A foam ring, 356 mm across and 235 g, slides down into a launcher and is later shot out again. This part is the floor it slides on, set at 56 degrees. Datum: the centreline of the frame's lower cross tube; u up the slope, v across.

- It lies under two 25.4 mm wide rails at v = ±219, which end at u = 546.
- A guide tube stands on it at v = -178, from u = 72 to 556.
- Two motors, 64 mm across, pass through its plane at u = 335 and 465, v = 143.
- A 3 mm plate lies under the rail at the same level, from u = 279 to 521 and outward from v = 178.
- Rings arrive over the top end, which must reach at least u = 640 and let them in without catching. It may be pushed with 50 N.
- Frame posts end below it near u = 580, v = ±219.
- No. 10 bolts hold it to both rails at u = 0, 25.4, 50.8, 242 and 533, and to the rail at v = -219 also at u = 291 and 400. Others hold it to the cross tube at v = 0, ±168.3 and ±193.7, and to the guide tube at u = 90 and 508.
- A cover above the rails has 1/4 in bolts that pass through rails and floor at u = 74 on both sides, and at u = 480.4 on the side of v = -219.
- Knocks must not crack it. 800 a year.

The floor is hit by rings, hands and other robots, so toughness decides. I use 3 mm polycarbonate, routed flat, since 800 a year doesn't justify a mould this size.

One notch in the side clears both motors and the plate, with 1 mm of play at each end of the plate. Its inner corners have a 6 mm radius, because polycarbonate cracks from sharp ones.

The top 126 mm overhangs the last bolts. A 50 N push at the edge bends it with 6.3 N m. Over the full width that is about 9 MPa, against some 60 MPa for the material.

A straight edge would face the incoming ring, so the lip curves down by 15 degrees on a 250 mm radius. It is bent hot over a form once the panel is bolted on, so the curve keeps no stress. Two pairs of holes let ties steady it to the posts.

The model, in CadQuery:

```python
"""Deck. x runs up the slope and y across: x = u + 146, y = v. The underside of the flat part lies on z = 0."""

import math
import cadquery as cq

IN = 25.4
SHEET = 3
HOLE_10 = 5.1
HOLE_QUARTER = 6.6
Z_TOP = 133  # height above the ground of x = 0 on the rails' top face
LAUNCHER_W = 18.25 * IN
INCLINE = 56
DECK_HEIGHT = 30.96 * IN
COS, SIN = math.cos(math.radians(INCLINE)), math.sin(math.radians(INCLINE))
TUBE = IN
RAIL_T = (LAUNCHER_W - TUBE) / 2
STOP_S = 146
TEE_BAR, TEE_ARM = [k * IN for k in range(-2, 3)], [IN, 2 * IN]
DECK_S = (STOP_S - TUBE / 2, (DECK_HEIGHT - Z_TOP + TUBE * COS) / SIN)
DECK_BOLTS_S, PLATE_BOLTS_S, DECK_TIES_S, PANEL_R = (388, 679), (437, 546), (755, 768), 6
LIP_BEND = 685, 250, -15  # start, radius, degrees: beyond its last bolts the deck curves down from its flat height, as a mouth for loading
COVER_BOLTS_S = (220, 220 + 16 * IN)
GUIDE_T = -7 * IN
GUIDE_BOLTS_S = (236, 654)
PLATE_S = (425, 667)
NOTCH_T = 105
NOTCH_PLAY = 1


def outline(*corners):
    """A flat sheet through corners (x, y) or (x, y, radius), its underside on z = 0."""
    sheet = cq.Workplane("XY").polyline([c[:2] for c in corners]).close().extrude(SHEET)
    for x, y, radius in [c for c in corners if len(c) > 2]:
        sheet = sheet.edges("|Z").edges(cq.selectors.NearestToPointSelector((x, y, SHEET / 2))).fillet(radius)
    return sheet


def pierced(sheet, holes):
    """The sheet with round holes (x, y, diameter)."""
    for d in sorted({h[2] for h in holes}):
        drills = cq.Workplane("XY", origin=(0, 0, -1)).pushPoints([h[:2] for h in holes if h[2] == d]).circle(d / 2).extrude(SHEET + 2)
        sheet = sheet.cut(drills)
    return sheet


CROSS_BOLTS_T = [side * (RAIL_T - k) for side in (-1, 1) for k in TEE_ARM] + [0]
COVER_HOLES = [(s, side * RAIL_T, HOLE_QUARTER) for s in COVER_BOLTS_S for side in (-1, 1)]
BED_HOLES = (
    [(s, side * RAIL_T, HOLE_10) for side in (-1, 1) for s in [*[STOP_S + k for k in TEE_BAR if k >= 0], *DECK_BOLTS_S]]
    + [(s, -RAIL_T, HOLE_10) for s in PLATE_BOLTS_S]
    + [(STOP_S, t, HOLE_10) for t in CROSS_BOLTS_T]
    + [(s, GUIDE_T, HOLE_10) for s in GUIDE_BOLTS_S]
    + COVER_HOLES[:-1]
)
TIP_HOLES = [(s, side * RAIL_T, HOLE_10) for side in (-1, 1) for s in DECK_TIES_S]


def make_deck():
    """The lower launcher plate lies flush in its notch, and the motors hang through it."""
    start, radius, degrees = LIP_BEND
    end = start + math.radians(abs(degrees)) * (radius + SHEET / 2)  # where the bend ends in the flat
    side, low, high, deep = LAUNCHER_W / 2, PLATE_S[0] - NOTCH_PLAY, PLATE_S[1] + NOTCH_PLAY, NOTCH_T

    notch = [(high, side, 2), (high, deep, PANEL_R), (low, deep, PANEL_R), (low, side, 2)]
    bed = pierced(outline((DECK_S[0], -side, 2), (start, -side), (start, side), *notch, (DECK_S[0], side, 2)), BED_HOLES)

    bend = (
        cq.Workplane("YZ", origin=(start, 0, 0))
        .moveTo(0, SHEET / 2)
        .rect(LAUNCHER_W, SHEET)
        .revolve(abs(degrees), (0, -radius), (1, -radius))
    )

    tip = pierced(outline((end, -side), (DECK_S[1], -side, 2 * PANEL_R), (DECK_S[1], side, 2 * PANEL_R), (end, side)), TIP_HOLES)
    tip = tip.translate((start - end, 0, 0)).rotate((start, 0, -radius), (start, 1, -radius), abs(degrees))

    return bed.union(bend).union(tip)


result = make_deck()
```
